Design the metal body of a driven wheel. Datum: the face where its drive gear is screwed on; distances run outward.
- The gear has a 140 mm bore, six M8 screws on a 164 mm circle and, on the same circle midway between two of them, a 10 mm dowel. It passes on up to 1,210 N m.
- Bearing outer rings, 125 mm: from 26.25 to 47.25 and from 125.75 to 146.75 mm.
- A V-ring seal runs on a 214 mm diameter against a fixed cover at 7 mm. Its fitted width is 8 mm.
- A polyurethane tread, 310 mm outside, 22 mm thick and 200 mm wide, starts at 17 mm. It is moulded on.
- A hub cap, 180 mm across, has a 130 mm spigot and six M6 screws on a 156 mm circle. It must not stick out past the tread.

The load reaches 123 kN. Wet floors, kerbs. 120 a year.

The faces are nearly all round, so the core is turned from hollow C45 bar; a casting would need a pattern for 120 a year. Both bearing seats are ground in one holding to keep them in line. They are 124.96 mm, a tight fit, because the outer rings turn while the load stands still.

A 22 mm tread leaves a rim of 266 mm. I don't trust the bond alone against scrubbing, so four grooves, 12 mm wide and 3 mm deep, key the rubber as well.

At the gear end a short spigot centres the gear. A 226 mm shoulder at 15 mm stops the V-ring, which keeps its lip at the fitted 8 mm.

The hub ends at 177 mm while the rim runs on to 217. The cap and its screws lie inside that 40 mm recess, away from kerbs.

The part in FreeCAD (millimetres):

```python
"""Wheel core. z runs outward along the axle; the brief's datum, the face that the gear is screwed to, is at z = 78."""

import math
import FreeCAD as App
import Part
from FreeCAD import Vector

WHEEL_D, WHEEL_W, TREAD_T, WHEEL_X, HUB_W, RIM_BORE = 310, 200, 22, 200, 160, 226
TREAD_KEYS, TREAD_KEY_W, TREAD_KEY_H = 4, 12, 3
CASE_X = 105
GEAR_W = 30
CASE_T = 79
CASE_COVER_T = 6
GEAR_Z, GEAR_PILOT, GEAR_PCD, GEAR_SEAT, BOSS_D = 48, 140, 164, 190, 214  # the gear lies from z = 48 to the datum at 78
CORE_Z, RIM_Z = GEAR_Z + GEAR_W - 10, WHEEL_X - CASE_X
V_RING_W, V_RING_SHOULDER = 8, BOSS_D + 12  # fitted width of a V-ring VL-220, 10.5 wide when free, and the shoulder that holds it to the case cover
V_RING_Z = CASE_T + CASE_COVER_T + V_RING_W
BEARING_OD = 125
BEARING_T = 26.25
BEARING_CUP = 21
BEARING_Z = (99, 230)
CAP_PILOT = 130
CAP_PCD = 156
PITCH = {3: 0.5, 4: 0.7, 5: 0.8, 6: 1, 8: 1.25, 10: 1.5, 12: 1.75, 14: 1.5, 16: 2, 18: 1.5, 24: 3}
CORE = {3: 2.5, 4: 3.3, 5: 4.2, 6: 5, 8: 6.8, 10: 8.5, 12: 10.2, 14: 12.5, 16: 14, 18: 16.5, 24: 21}
PRESS, SLIP, LEAD_IN = 0.04, 0.05, 1
CUP_SEAT = BEARING_OD - PRESS
UP, DOWN = Vector(0, 0, 1), Vector(0, 0, -1)


def polar(radius, angle):
    return radius * math.cos(math.radians(angle)), radius * math.sin(math.radians(angle))


def circle_of(pcd, count, start=0):
    return [polar(pcd / 2, start + 360 * k / count) for k in range(count)]


def chamfered(profile):
    """Corners, in the XZ plane, of a turned profile that is given as (diameter, z) or (diameter, z, chamfer)."""
    points = [Vector(p[0] / 2, 0, p[1]) for p in profile]
    corners = []
    for k, p in enumerate(profile):
        ends = (points[k - 1], points[(k + 1) % len(points)])
        corners += [points[k] + (end - points[k]).normalize() * p[2] for end in ends] if len(p) > 2 else [points[k]]
    return corners


def turned(profile):
    corners = chamfered(profile)
    face = Part.Face(Part.makePolygon(corners + corners[:1]))
    return face.revolve(Vector(0, 0, 0), Vector(0, 0, 1), 360)


def groove(outer, base, z, width):
    return [(outer, z), (base, z), (base, z + width), (outer, z + width)]


def holes(shape, z, direction, points, d, depth, lead_in=0):
    """Holes that start at the level z and go into the shape along the direction."""
    tools = []
    for x, y in points:
        tools.append(Part.makeCylinder(d / 2, depth, Vector(x, y, z), direction))
        if lead_in:
            tools.append(Part.makeCone(d / 2 + lead_in, d / 2, lead_in, Vector(x, y, z), direction))
    return shape.cut(tools)


def tapped(shape, z, direction, points, size, depth):
    """Blind threads; the core hole goes three pitches deeper."""
    shape = holes(shape, z, direction, points, size, depth)
    return holes(shape, z, direction, points, CORE[size], depth + 3 * PITCH[size])


GEAR_SCREWS, GEAR_DOWEL = circle_of(GEAR_PCD, 6, 30), [(GEAR_PCD / 2, 0)]
RIM_D, WHEEL_END, HUB_END, GEAR_FACE = WHEEL_D - 2 * TREAD_T, RIM_Z + WHEEL_W, RIM_Z + HUB_W, GEAR_Z + GEAR_W
CUP_Z = (BEARING_Z[0] + BEARING_T, BEARING_Z[1] - BEARING_T)
RIM_GROOVES = [(RIM_D - 2 * TREAD_KEY_H, RIM_Z + WHEEL_W * (k + 0.5) / TREAD_KEYS - TREAD_KEY_W / 2, TREAD_KEY_W) for k in range(TREAD_KEYS)]  # they key the tread
RIM = [corner for key in RIM_GROOVES for corner in groove(RIM_D, *key)]
RIM_MOUTH = (RIM_BORE + 10, WHEEL_END, 1.5)  # the rim reaches out over the hub cap
WHEEL_CORE = [(CAP_PILOT - 2, CORE_Z, 0.5), (GEAR_PILOT - SLIP, CORE_Z, LEAD_IN), (GEAR_PILOT - SLIP, GEAR_FACE), (GEAR_SEAT, GEAR_FACE, 0.5), (GEAR_SEAT, GEAR_FACE + 3), (BOSS_D, GEAR_FACE + 3, 1.5),
              (BOSS_D, V_RING_Z), (V_RING_SHOULDER, V_RING_Z, 0.5), (V_RING_SHOULDER, RIM_Z), (RIM_D, RIM_Z, LEAD_IN), *RIM, (RIM_D, WHEEL_END, LEAD_IN), RIM_MOUTH, (RIM_BORE, HUB_END, 5), (CAP_PILOT, HUB_END, 1.5),
              (CAP_PILOT, CUP_Z[1] + BEARING_CUP + 3), (CUP_SEAT, CUP_Z[1] + BEARING_CUP), (CUP_SEAT, CUP_Z[1]),
              (BEARING_OD - 13, CUP_Z[1]), (BEARING_OD - 13, CUP_Z[0]), (CUP_SEAT, CUP_Z[0]), (CUP_SEAT, CUP_Z[0] - BEARING_CUP), (CAP_PILOT - 2, CUP_Z[0] - BEARING_CUP - 3)]
CAP_SCREWS = circle_of(CAP_PCD, 6, 30)

core = turned(WHEEL_CORE)
core = tapped(core, GEAR_FACE, UP, GEAR_SCREWS, 8, 18)
core = holes(core, GEAR_FACE, UP, GEAR_DOWEL, 10, 15, 0.5)
core = tapped(core, HUB_END, DOWN, CAP_SCREWS, 6, 13)

result = core
Part.show(result)
```
